Pivot pin at the foot of a robot's levelling link. The link's eye swings on it between two legs of a fixed bracket.

Datum: the eye's near face; z runs through the eye, in mm.
- Eye: z 0 to 80. Taper roller bearings 32008 (40 bore, 19 wide) at z 14 to 33 and 47 to 66, with a spacer between.
- A shaft seal for 50 diameter runs at z 2 to 10.
- Near leg: z −65 to −5, bore 50, four M8 threads on a 72 circle in its outer face.
- Far leg: z 85 to 145, bore 50. A loose sleeve, 40 inside and 50 outside, fills it from z 66 to 147.
- Beyond the sleeve, an M40 × 1.5 bearing nut, 9 wide, clamps the row.
- Everything must go in by hand, in the field.
- Load: 2.5 kN at rest, 57 kN once in a runaway, at the eye's middle.
- 300 a year.

Held in both legs, the pin bends little. Each leg takes 28.5 kN, and from the near leg's face to the middle of the first bearing is 28.5 mm: 810 N m. On the 40 diameter (6,280 mm³) that is about 130 MPa, well within hardened 42CrMo4.

It is turned, drilled, hardened and ground. A 50 body fills the near leg, carries the seal and ends at z 14 in a shoulder. From there on the pin is 40, and the nut clamps both cones, the spacer and the sleeve against that shoulder. The 50 and 40 seats are ground 0.02 under size, so that pin and bearings slide together without a press.

A head 100 across and 14 thick takes four M8 screws in counterbores, which keep the pin from turning while the nut is tightened. The end stands 2 mm out of the nut, so every thread carries.

The model, in CadQuery:

```python
"""Bracket pin."""

import cadquery as cq

edge = 0.8
SLIDING = 0.02  # the play of a bearing ring that is pushed home by hand
CLEAR = 9
SUNK = 15  # counterbores
bore, body, wide, inset, nut_wide, anchor = 40, 50, 80, 14, 9, 60
head_screws = 72
PIVOT_GAP = 5
PIN_HEAD = 14
BLACK_CAP = 100
SLEEVE_LONG = inset + PIVOT_GAP + anchor + 2

# Both cones slide on, so that the pin goes in by hand; the nut clamps them, their spacer and its shims against its shoulder.
under = -PIVOT_GAP - anchor
nut = wide - inset + SLEEVE_LONG
start = under - PIN_HEAD
end = nut + nut_wide + 2

head_r = BLACK_CAP / 2
body_r = (body - 0.02) / 2
seat_r = (bore - SLIDING) / 2
thread_r = bore / 2

# (radius, z) points of the turned face. Standing corners are chamfered.
points = [
    (0, start),
    (head_r - edge, start),
    (head_r, start + edge),
    (head_r, under - edge),
    (head_r - edge, under),
    (body_r, under),
    (body_r, inset - edge),
    (body_r - edge, inset),
    (seat_r, inset),
    (seat_r, nut - 6),
    (thread_r, nut - 6),
    (thread_r, end - edge),
    (thread_r - edge, end),
    (0, end),
]

result = (
    cq.Workplane("XZ")
    .polyline(points)
    .close()
    .revolve(360, (0, 0), (0, 1))
    .faces("<Z")
    .workplane(origin=(0, 0, start))
    .polarArray(head_screws / 2, 45, 360, 4)
    .cboreHole(CLEAR, SUNK, 8, PIN_HEAD)
)
```
